- Two flat arms swing down under a robot's deck to anchor the top link of an implement. This piece sits on the inner face of each arm.
- The arms' inner faces are 78 mm apart. The top link's ball between them is 51 mm wide and should have 1 to 2 mm of air at each side.
- A 25.4 mm pin goes through both arms and the ball, in either of two holes 65 mm apart.
- Room: at the outer hole's end the arm reaches 34 mm past the hole and tapers to 64 mm wide.
- The top link pushes or pulls with up to 10 kN, shared by two arms.
- 40 a year, outdoors.

Without packing, the ball could slide 13.5 mm to each side and the pin would bend over that gap. A 12 mm pad on each arm narrows 78 mm to 54 mm, which leaves 1.5 mm beside the ball.

The pad is S355 plate, laser-cut and welded on, so it also carries load. With arm and pad both 12 mm thick, the pin bears at only 5,000 / (25.4 × 24) = 8 MPa.

One pad spans both holes. It is 119 by 54 mm, which leaves 14 mm of metal beside each 25.7 mm hole and a ledge of at least 5 mm on the arm for the fillet weld. The 24 mm corner radii follow the arm's rounded tip and let the weld run round without a stop.

CAD program (OpenSCAD, mm):

```openscad
// Drop arm pad.
// Narrows the gap to the top link's ball. y runs along the arm from its pivot, and x = 0 is the middle of the pad's thickness.

$fn = 96;

LUG_T = 12;
DROP_HOLES = [410, 475];
TOP_BALL = [25.7, 51];

near = DROP_HOLES[0];
far = DROP_HOLES[1];
width = far - near + 54;
height = 54;
corner_r = 24;

module outline() {
    translate([(near + far) / 2, 0])
        offset(r = corner_r)
            square([width - 2 * corner_r, height - 2 * corner_r], center = true);
}

// A flat plate, half of it on each side of the plane.
module drop_arm_pad() {
    rotate([90, 0, 90])
        linear_extrude(height = LUG_T, center = true)
            difference() {
                outline();
                for (y = DROP_HOLES)
                    translate([y, 0])
                        circle(d = TOP_BALL[0]);
            }
}

drop_arm_pad();
```
